- First gear on the motor of a robot vacuum's brush roller.
- Motor shaft: 2.3 mm, knurled, ending 8.5 mm from the mounting flange's motor side. The flange is 1.6 mm thick and a lid closes the case at 8.8 mm.
- Mates with a nylon gear: module 0.8, 40 teeth, 20° pressure angle, profile shift −0.3, faces 5.7 to 8.5 mm from the same datum, centre distance 20.8 mm.
- Torque 13.5 mN m at the current limit, speed 12,000 rpm, one direction.
- Light grease; must not slip on the shaft, and should run quietly.
- 200,000 a year.

The centre distance leaves 2 x 20.8/0.8 − 40 = 12 teeth. So few would be undercut, so the profile is shifted out by 0.3, matching the wheel's shift inward.

Acetal runs quietly on nylon and wears less than nylon on nylon. The tooth force is 0.0135/0.0048 = 2.8 N, which over the 2.8 mm of shared face is only about 4 MPa. The teeth are not the problem; the grip on the shaft is.

So the pinion is longer than its mesh needs. It runs from 4.5 to 8.5 mm, flush with the shaft's end, and gains 1.2 mm of grip on the motor side. The bore is 0.05 mm under the shaft, which lets the knurl bite, and has a lead-in at the motor end. Nearly 3 mm of material under the tooth roots carries the hoop stress.

The mould's gate sits on the motor-side end, which touches nothing.

CAD program (build123d, mm):

```python
"""Roller pinion."""

import functools
import math
from build123d import *

DRAFT = 0.6
LEAD_IN = 0.4
SHAFT_TIGHT = 0.05
ROLLER_STAGES = [(0.8, 12, 40), (0.8, 12, 32)]
SHIFT, BACKLASH = 0.3, 0.1
ROLLER_DEPTH = 8.8
ROLLER_PLANES = [(5.7, 8.5), (1.9, 5.4)]


def sin(degrees):
    return math.sin(math.radians(degrees))


def cos(degrees):
    return math.cos(math.radians(degrees))


def tan(degrees):
    return math.tan(math.radians(degrees))


def polar(r, angle, start=(0, 0)):
    return (start[0] + r * cos(angle), start[1] + r * sin(angle))


def disc(d, at=(0, 0)):
    with BuildSketch() as sketch:
        with Locations(tuple(at[:2])):
            Circle(d / 2)
    return sketch.face()


def discs(d, places):
    return [disc(d, at) for at in places]


@functools.cache
def teeth(module, count):
    """A 20 degree involute gear; pinions are shifted out, and their wheels in."""
    shift, r = SHIFT if count < 17 else -SHIFT, module * count / 2
    root, tip, base = r + (shift - 1.25) * module, r + (shift + 0.95) * module, r * cos(20)

    def half(radius):
        roll = math.acos(min(base / radius, 1))
        return math.degrees((math.pi / 2 + 2 * shift * tan(20) - BACKLASH) / count + tan(20) - math.radians(20) - math.tan(roll) + roll)

    flank, edges = [(radius, half(radius)) for radius in (root, (max(root, base) + tip) / 2, tip)], []
    for k in range(count):
        rise, fall = ([polar(radius, 360 * k / count + way * angle) for radius, angle in flank] for way in (-1, 1))
        edges += [Edge.make_three_point_arc(*rise), Edge.make_line(rise[2], fall[2]), Edge.make_three_point_arc(*fall[::-1])]
        edges.append(Edge.make_line(fall[0], polar(root, 360 * (k + 1) / count - flank[0][1])))
    return Face(Wire(edges))


def drawn(sketch, z0, z1, lean=DRAFT, on=Plane.XY):
    """The sketch extruded from z0 to z1, its sides leaning in by the draft."""
    solids, start = [], on.offset(z0)
    way = on.z_dir if z1 > z0 else -on.z_dir
    for face in sketch if isinstance(sketch, list) else [sketch]:
        with BuildPart() as tool:
            extrude(start * face, abs(z1 - z0), dir=way)
            if lean:
                draft([f for f in tool.faces() if abs(f.normal_at().dot(way)) < 0.5], Plane(start.origin, z_dir=way), lean)
        solids += tool.solids()
    return solids


def pad(sketch, z0, z1, lean=DRAFT, on=Plane.XY):
    add(drawn(sketch, z0, z1, lean, on))


def pocket(sketch, z0, z1, lean=DRAFT, on=Plane.XY):
    add(drawn(sketch, z0, z1, lean, on), mode=Mode.SUBTRACT)


def holes(d, places, z0, z1, on=Plane.XY):
    pocket(discs(d, places), z0, z1, 0, on)


def bores(d, places, mouth, floor):
    """Seats with a lead-in at the mouth."""
    holes(d, places, mouth, floor)
    pocket(discs(d + LEAD_IN, places), mouth, mouth + math.copysign(LEAD_IN, floor - mouth), 27)


with BuildPart() as part:
    pad(teeth(*ROLLER_STAGES[0][:2]), ROLLER_PLANES[0][0] - 1.2, ROLLER_PLANES[0][1], 0)
    bores(2.3 - SHAFT_TIGHT, [(0, 0)], ROLLER_PLANES[0][0] - 1.2, ROLLER_DEPTH)

result = part.part
```
